To keep a drone's compass away from its power electronics, a satellite receiver 25 × 25 mm and a control receiver 19 × 11 mm ride on a small shelf at the top of the board stack. The shelf rests on four spacers, 6 mm across, at the corners of a 45 mm square, and M3 screws with 5.7 mm heads pass through it into the stack; from the square's centre the satellite receiver is taped at y −7 and the control receiver at y 17. It must not disturb a compass or an aerial, carries under 20 g through landings at 10 g, and is needed 2,000 times a year.

Metal is out beside a compass and aerials, and the shape is flat, so I rout it from phenolic laminate, 2 mm thick. At 10 g the load is only 0.02 × 98 = 2 N.

Four 3.4 mm holes take the M3 screws. The corners reach 25.7 mm from the centre, which leaves 1.5 mm of material outside each hole and supports the full 6 mm spacer. The corner radius of 3.2 mm runs round the hole.

Between the screws the sides step in to a waist 30 mm wide. That still leaves 2.5 mm beside the 25 mm receiver and takes away about a quarter of the plate. Both receivers lie along the middle, so the tape has a full surface under it.

The part in CadQuery (millimetres):

```python
"""Radio deck."""

import cadquery as cq

PLATE = 2
M3_CLEAR = 3.4
RADIO_OUTLINE = [(25.7, -25.7, 3.2), (25.7, -19.5, 3), (15, -13, 5), (15, 13, 5), (25.7, 19.5, 3), (25.7, 25.7, 3.2)]
STACK = 45


def both_sides(half):
    """Places on the +x side, followed by their mirror images."""
    return [*half, *((-p[0], *p[1:]) for p in reversed(half) if p[0])]


def rounded(corners, height):
    """A plate inside corners (x, y, radius)."""
    plate = cq.Workplane("XY").polyline([c[:2] for c in corners]).close().extrude(height)
    for x, y, radius in corners:
        if radius:
            corner = cq.selectors.NearestToPointSelector((x, y, height / 2))
            plate = plate.edges("|Z").edges(corner).fillet(radius)
    return plate


deck = (
    rounded(both_sides(RADIO_OUTLINE), PLATE)
    .faces(">Z")
    .workplane(origin=(0, 0, PLATE))
    .rarray(STACK, STACK, 2, 2)
    .hole(M3_CLEAR)
)

result = deck
```
